Roof half of a camera drone's fuselage, flown in rain; 400 a year. Datum: in the seam plane on the centreline, 138 aft of the nose, x left, y aft, z up, mm.

- Lower shell: outline (±35,−138), (±87,−70), (±87,85), (±106,102), (±76,157), and round each arm a socket 42 wide at the mouth, widening inward by 0.16 per mm on each side; the front ones step out to 58 wide 27 from the mouth. Its lip rises 2, 1.1 inside; its belly has drains.
- Arms: 22 mm tubes at z 0 leave at (±87,−122), (±112,134), swept 31.5° and 32°.
- Deck, z 16: M3 at (±88.6,−105.8), (±73.4,−130.5), (±113,117.8), (±97.7,142.4).
- Standoffs, z 27: M3 at (±78,−3).
- Hood, z 41: 2.2 mm screws from below at (±56,−70), (±22,−127).
- Cover, z 34: M3 at (±75,−48), (±84,112).
- Hood and cover meet at y −30 and leak there. The autopilot below, 44 wide, tops out at z 34 and floats 3.
- Avionics reachable from above; cooling air through the flanks.
- Nose window: 46 wide, to z 24.
- Service ports, plugged, half in each shell: 13 mm at (±87,47), z 0.
- Battery latch, 16 wide with a 3.5 barb, hooks the stern wall at z 21 with 94 N.

The shell has to hold screws, shed water and take a latch, so I mould it in glass-filled nylon with 2 mm walls and 1° draft, all on one upward pull.

Two hatches, 68 mm wide, open the avionics. Between them a gutter catches the leak at y −30. It arches to z 39 over the autopilot, which leaves 3 mm under its 2 mm roof, and falls to both sides. A 3 mm coaming keeps its water out of the rear hatch.

At the deck screws the shell bears on the deck, and 5 mm holes take metal limiters, so the preload bypasses the nylon. The cover's screws get heat-set inserts.

The flank vents run out through the top edge, so they need no slides. They lie outboard of the cover, open to the sky, so some rain gets in; it runs down inside the flank to the lower shell's drains. The seam edge is recessed 2.2 mm for the lower lip. The latch notch narrows from 22 to 20 mm at its catching edge; over a 16 × 3.5 mm barb, 94 N presses with 1.7 MPa.

CAD program (FreeCAD, mm):

```python
"""Upper shell; the brief's datum lies at z = 345 here."""

import math

import FreeCAD as App
import Part
from FreeCAD import Vector

ARM_Z = 345  # arm axes, and the seam between the shells
MOTOR_X, MOTOR_Y = 350, 283
FRONT, REAR = -1, 1
SWEEP = {FRONT: 31.5, REAR: 32}
SOCKET_AT = {FRONT: 308, REAR: 281}  # from the motor axis to the mouth of the root socket
ARMS = {"front left": (1, FRONT), "front right": (-1, FRONT), "rear left": (1, REAR), "rear right": (-1, REAR)}
CLEAR = {2: 2.4, 2.5: 2.9, 3: 3.4, 4: 4.5}
WELL_D, WELL_HOLE = 6.6, 3.9  # sunk seat of an M3 head, with room for a moulding's scatter
LIMITER_D = 5
WALL = 2
DRAFT = 1
LAP_H = 2  # the lower shell's lip stands behind the upper shell's edge
NOSE_X, NOSE_Y = 35, -138
SIDE_X, SHOULDER_Y = 87, -70
STERN_X, STERN_Y = 76, 157
LEDGE_Z, BROW_Z = 379, 386
SOCKET_W, SOCKET_H, SOCKET_FLARE, SOCKET_RISE = 42, 41, 0.16, 0.11
SOCKET_L = {FRONT: 42, REAR: 34}
PLINTH_X, PLINTH_W, PLINTH_H = -27, 58, 52  # the step round a front socket's foot
WING_BACK = 22  # the rear wing ends so far short of its socket's mouth
WINDOW_W, WINDOW_H, WINDOW_Z = 46, 40, 349
VENT_YS, VENT_W, VENT_Z = (32, 45, 58), 5, 361
PORT_Y, PORT_D = 47, 13
HATCH_X, HATCH_R = 34, 2  # half the width of the openings under hood and cover, and their corners
HOOD_HATCH, COVER_HATCH = (-112, -36), (-24, STERN_Y - 6)  # between them a gutter lies under the joint of hood and cover
COAMING_H = 3  # keeps the gutter's water out of the hatch under the cover
CATCH_Z = 366  # edge that the battery latch hooks behind
HOOD_X = 42
HOOD_Y = -30
COVER_SCREWS = [(s * x, y) for s in (1, -1) for x, y in ((75, -48), (84, 112))]
LEDGE_SCREWS = [(78, -3), (-78, -3)]
HOOD_SCREWS = [(s * x, y) for s in (1, -1) for x, y in ((56, -70), (22, -127))]
LATCH_W = 16
UPPER_DECK_T = 3
BLOCK_H = 26
BLOCK_SCREWS = {"outer": -7.5, "inner": -40.5}  # from the socket's mouth
BLOCK_SCREW_Y = 14.5
UPPER_DECK_Z = ARM_Z + BLOCK_H / 2
AVIONICS_Z = UPPER_DECK_Z + UPPER_DECK_T
MODULE_W = 44
AUTOPILOT_H = 15
PAD_T = 3
AUTOPILOT_PLAY = 3  # the autopilot floats on its foam, so the gutter arches clear of it
ARCH_X, ARCH_Z = MODULE_W / 2 + AUTOPILOT_PLAY, AVIONICS_Z + PAD_T + AUTOPILOT_H + AUTOPILOT_PLAY + WALL
INNER_D = 22
UP, DOWN = Vector(0, 0, 1), Vector(0, 0, -1)


def tan(degrees):
    return math.tan(math.radians(degrees))


def level(z):
    """Places outline points on the level plane at z."""
    return lambda u, v: Vector(u, v, z)


def station(y):
    """The plane across the aircraft at y; its outlines are drawn in x and z."""
    return lambda u, v: Vector(u, y, v)


def both_sides(half):
    return [*half, *[(-x, *rest) for x, *rest in reversed(half)]]


def oblong(u0, u1, v0, v1, r=0):
    return [(u0, v0, r), (u1, v0, r), (u1, v1, r), (u0, v1, r)]


def inset(points, by):
    """An anticlockwise outline with every edge moved inward."""
    out = []
    for a, b, c in zip([points[-1], *points], points, [*points[1:], points[0]]):
        m, n = (Vector(p[1] - q[1], q[0] - p[0], 0).normalize() for p, q in ((a, b), (b, c)))
        shift = (m + n) * (by / (1 + m.dot(n)))
        out.append((b[0] + shift.x, b[1] + shift.y, *b[2:]))
    return out


def outline(points, on):
    """A wire through corners (u, v) or (u, v, radius)."""
    corners = []
    for a, b, c in zip([points[-1], *points], points, [*points[1:], points[0]]):
        at = on(*b[:2])
        r = b[2] if len(b) > 2 else 0
        if not r:
            corners.append([at])
            continue
        m, n = ((on(*p[:2]) - at).normalize() for p in (a, c))
        half = m.getAngle(n) / 2
        reach = r / math.tan(half)
        middle = at + (m + n).normalize() * (r / math.sin(half) - r)
        corners.append([at + m * reach, middle, at + n * reach])
    edges = []
    for here, after in zip(corners, [*corners[1:], corners[0]]):
        if len(here) > 1:
            edges.append(Part.Arc(*here).toShape())
        edges.append(Part.makeLine(here[-1], after[0]))
    return Part.Wire(edges)


def frustum(low, z0, high, z1):
    """A solid with flat sides between two sharp-cornered outlines."""
    low = [Vector(p[0], p[1], z0) for p in low]
    high = [Vector(p[0], p[1], z1) for p in high]
    sides = [[low[i - 1], low[i], high[i], high[i - 1]] for i in range(len(low))]
    faces = [Part.Face(Part.makePolygon([*corners, corners[0]])) for corners in (low, high, *sides)]
    return Part.Solid(Part.Shell(faces))


def drafted(points, z0, z1, lean=DRAFT):
    """Extrudes an outline from z0 to z1 with its sides leaning in."""
    end = inset(points, abs(z1 - z0) * tan(lean))
    if any(len(p) > 2 and p[2] for p in points):
        return Part.makeLoft([outline(points, level(z0)), outline(end, level(z1))], True, True)
    return frustum(points, z0, end, z1)


def across_station(points, y, reach):
    """Extrudes an outline in x and z to both sides of the station at y."""
    return Part.Face(outline(points, station(y - reach))).extrude(Vector(0, 2 * reach, 0))


def hole(d, at, along, depth, lean=0):
    """A round hole from a point; with lean it narrows on its way."""
    if lean:
        return Part.makeCone(d / 2, d / 2 - depth * tan(lean), depth, Vector(*at), along)
    return Part.makeCylinder(d / 2, depth, Vector(*at), along)


def root(end, along, across):
    """A point by a left socket: along its arm from the mouth, and across it toward the middle of the fuselage."""
    a, back = math.radians(SWEEP[end]), SOCKET_AT[end] - along
    return (MOTOR_X - back * math.cos(a) + across * math.sin(a), end * (MOTOR_Y - back * math.sin(a) - across * math.cos(a)))


def at_side(a, b):
    """Where the line through two points meets the fuselage's side."""
    return (SIDE_X, a[1] + (b[1] - a[1]) * (SIDE_X - a[0]) / (b[0] - a[0]))


def block_screws(row):
    return [(side * x, y) for side, end in ARMS.values() for x, y in (root(end, BLOCK_SCREWS[row], s * BLOCK_SCREW_Y) for s in (1, -1))]


WING_TIP = root(REAR, -WING_BACK, SOCKET_W / 2 + WING_BACK * SOCKET_FLARE)
WING_ROOT = at_side(root(REAR, 0, SOCKET_W / 2), WING_TIP)
WAIST = both_sides([(NOSE_X, NOSE_Y), (SIDE_X, SHOULDER_Y), WING_ROOT, WING_TIP, (STERN_X, STERN_Y)])
BROW = both_sides([(NOSE_X, NOSE_Y), (SIDE_X, SHOULDER_Y), (HOOD_X, HOOD_Y)])


def hull(wall=0):
    """The fuselage above the seam; with a wall, the room inside it."""
    parts = [drafted(inset(plan, wall), ARM_Z, z - wall) for plan, z in ((WAIST, LEDGE_Z), (BROW, BROW_Z))]
    for side, end in ARMS.values():
        mouth = arm_frame(side, end) * App.Placement(Vector(-SOCKET_AT[end], 0, 0), App.Rotation())
        parts.append(socket(wall, SOCKET_L[end]).transformed(mouth.toMatrix()))
    for side in (1, -1):
        corners = [root(FRONT, along, across) for along, across, _ in inset(oblong(-SOCKET_L[FRONT], PLINTH_X, -PLINTH_W / 2, PLINTH_W / 2), wall)]
        parts.append(drafted([(side * x, y) for x, y in corners][::side], ARM_Z, ARM_Z + PLINTH_H / 2 - wall))
    return parts[0].multiFuse(parts[1:]).removeSplitter()


def socket(wall, length):
    half, wide = SOCKET_W / 2, SOCKET_W / 2 + length * SOCKET_FLARE
    low, high = SOCKET_H / 2 - wall, SOCKET_H / 2 - wall + length * SOCKET_RISE
    body = drafted(inset([(0, -half), (0, half), (-length, wide), (-length, -wide)], wall), 0, SOCKET_H)
    roof = [(0, 0), (0, low - 1.4), (-1.4, low + 1.4 * SOCKET_RISE), (-length, high), (-length, 0)]
    return body.common(across_station(roof, 0, SOCKET_W))


def arm_frame(side, end):
    """On the motor axis at arm height, x outward along the arm."""
    angle = end * (SWEEP[end] if side > 0 else 180 - SWEEP[end])
    return App.Placement(Vector(side * MOTOR_X, end * MOTOR_Y, ARM_Z), App.Rotation(Vector(0, 0, 1), angle))


def seam_openings():
    """What both shells share: the camera window, the tube holes and the two service ports."""
    half, top, bottom = WINDOW_W / 2, WINDOW_Z + WINDOW_H / 2, WINDOW_Z - WINDOW_H / 2
    window = both_sides([(half, bottom, 7), (half + 0.6, ARM_Z), (half, top, 7)])
    cuts = [across_station(window, NOSE_Y, 2 * WALL)]
    for side, end in ARMS.values():
        frame = arm_frame(side, end)
        mouth = frame.multVec(Vector(1 - SOCKET_AT[end], 0, 0))
        cuts.append(hole(INNER_D + 0.6, mouth, frame.Rotation.multVec(Vector(-1, 0, 0)), 2 * WALL))
    for side in (1, -1):
        cuts.append(hole(PORT_D, (side * (SIDE_X + 1), PORT_Y, ARM_Z), Vector(-side, 0, 0), 2 * WALL))
    return cuts


def seam_band(outer, inner):
    """The strip of the seam between two depths under the skin."""
    near, far = (min(hull(depth).Faces, key=lambda f: f.CenterOfMass.z) for depth in (outer, inner))
    return Part.Face([near.OuterWire, far.OuterWire])


def screw_well(x, y, z, depth, d=WELL_HOLE):
    """A sunk screw seat at z that opens upward."""
    return [hole(WELL_D, (x, y, z), UP, depth, -DRAFT), hole(d, (x, y, z), DOWN, WALL)]


def socket_bosses():
    """The bosses that bear on the decks, to be taken out of the shell's room."""
    bosses = []
    for side, end in ARMS.values():
        for s in (1, -1):
            corners = [root(end, along, s * across) for along, across in ((-12.5, 9.5), (0, 9.5), (0, 26), (-12.5, 26))]
            plan = [(side * x, y) for x, y in corners][:: -side * end * s]
            bosses.append(drafted(plan, AVIONICS_Z, ARM_Z + SOCKET_H / 2, -DRAFT))
    return bosses


def arch(y0, y1, lift=0):
    """The gutter's rise over the autopilot, between two stations; it sheds rain to both sides"""
    lean = (ARCH_Z - LEDGE_Z) * tan(DRAFT)
    foot = HATCH_X - HATCH_R
    return frustum(oblong(-foot, foot, y0, y1), LEDGE_Z + lift, oblong(-ARCH_X, ARCH_X, y0 + lean, y1 - lean), ARCH_Z + lift)


def upper_shell_skin():
    front, back = COVER_HATCH
    skin = hull().multiFuse([
        arch(HOOD_Y - WALL, front + 1),
        drafted(oblong(-HATCH_X - WALL, HATCH_X + WALL, front - WALL, back + WALL, HATCH_R + WALL), LEDGE_Z, LEDGE_Z + COAMING_H),
        arch(front - WALL + COAMING_H * tan(DRAFT), front + 1, COAMING_H),
    ])
    cuts = []
    for x, y in block_screws("outer"):
        cuts += screw_well(x, y, AVIONICS_Z + WALL, 7, LIMITER_D)
    for x, y in LEDGE_SCREWS:
        cuts += screw_well(x, y, LEDGE_Z - 5, 6)
    for x, y in COVER_SCREWS:
        cuts.append(hole(4, (x, y, LEDGE_Z), DOWN, 6))  # for heat-set inserts
    for x, y in HOOD_SCREWS:
        cuts.append(hole(CLEAR[2], (x, y, BROW_Z), DOWN, WALL))
    for span in (HOOD_HATCH, COVER_HATCH):
        cuts.append(drafted(oblong(-HATCH_X, HATCH_X, *span, HATCH_R), LEDGE_Z - WALL - 1, ARCH_Z + COAMING_H + 1, -3))
    for side in (1, -1):
        for y in VENT_YS:
            x0, x1 = sorted((side * (SIDE_X - 3.5), side * (SIDE_X + 2)))
            cuts.append(drafted(oblong(x0, x1, y - VENT_W / 2 + 0.5, y + VENT_W / 2 - 0.5), VENT_Z, LEDGE_Z + 1, -3))
    return skin.cut(cuts)


room = hull(WALL).fuse(arch(HOOD_HATCH[1], COVER_HATCH[0] + 1, -WALL))
bosses = socket_bosses()
for x, y in LEDGE_SCREWS:
    bosses.append(hole(WELL_D + 3.6, (x, y, LEDGE_Z - 5 - WALL), UP, 6, -DRAFT))
for x, y in COVER_SCREWS:
    bosses.append(hole(8, (x, y, LEDGE_Z - 6), UP, 5, -DRAFT))
room = room.cut(bosses)

shell = upper_shell_skin().cut(room)
shell = shell.cut(seam_band(WALL / 2, WALL + 1).extrude(UP * (LAP_H + 0.2)))
shell = shell.cut(seam_openings())
notch = both_sides([(LATCH_W / 2 + 3, ARM_Z), (LATCH_W / 2 + 2, CATCH_Z)])
shell = shell.cut(across_station(notch, STERN_Y, 2 * WALL))

result = shell.removeSplitter()
Part.show(result)
```
